A rail cart's 10 mm deck has an opening of 735 × 1,105 mm, closed by a flush 10 mm hatch of 730 × 1,100, and we need the support under each of the hatch's two longer edges, 240 a year. Measured from the hatch's centre, the hatch ends at 365, the deck begins at 367.5, a cross channel's face stands at 392.5, the hatch's ribs end at 320, and the supports along the shorter edges leave 517.5 clear each way. One foot of a load may put 12.3 kN on the hatch close to this edge, taken as spread over 180 mm; the corner screws go into the other supports.

The support only has to lap both plates, so I use S235 flat bar, 60 × 15, sawn to 1,035 mm to fill the space between the side supports. There are no holes, because the screws go elsewhere.

Its outer edge meets the channel at 392.5, which laps it 25 mm under the deck for welding. The inner edge then lies at 332.5, so the hatch laps the bar by about 32 mm and the ribs clear the bar by 12.5 mm.

The foot's load acts about 20 mm inside the deck's edge. Over 180 mm of bar that is 12,300 × 20 = 246,000 N mm on a modulus of 180 × 15² / 6 = 6,750 mm³, or 36 MPa. Flat bar needs one saw cut at each end and no other shaping.

The part in CadQuery (millimetres):

```python
"""Cross ledge: the support under one longer edge of the hatch. X runs along that edge; the origin is the bar's own centre, 362.5 mm out from the hatch's centre."""

import cadquery as cq

HATCH_W = 1100
HATCH_GAP = 2.5
LEDGE_W, LEDGE_T, LEDGE_LAP = 60, 15, 25
LEDGE_Y = HATCH_W / 2 + HATCH_GAP + LEDGE_LAP

result = cq.Workplane("XY").box(2 * (LEDGE_Y - LEDGE_W), LEDGE_W, LEDGE_T)
```
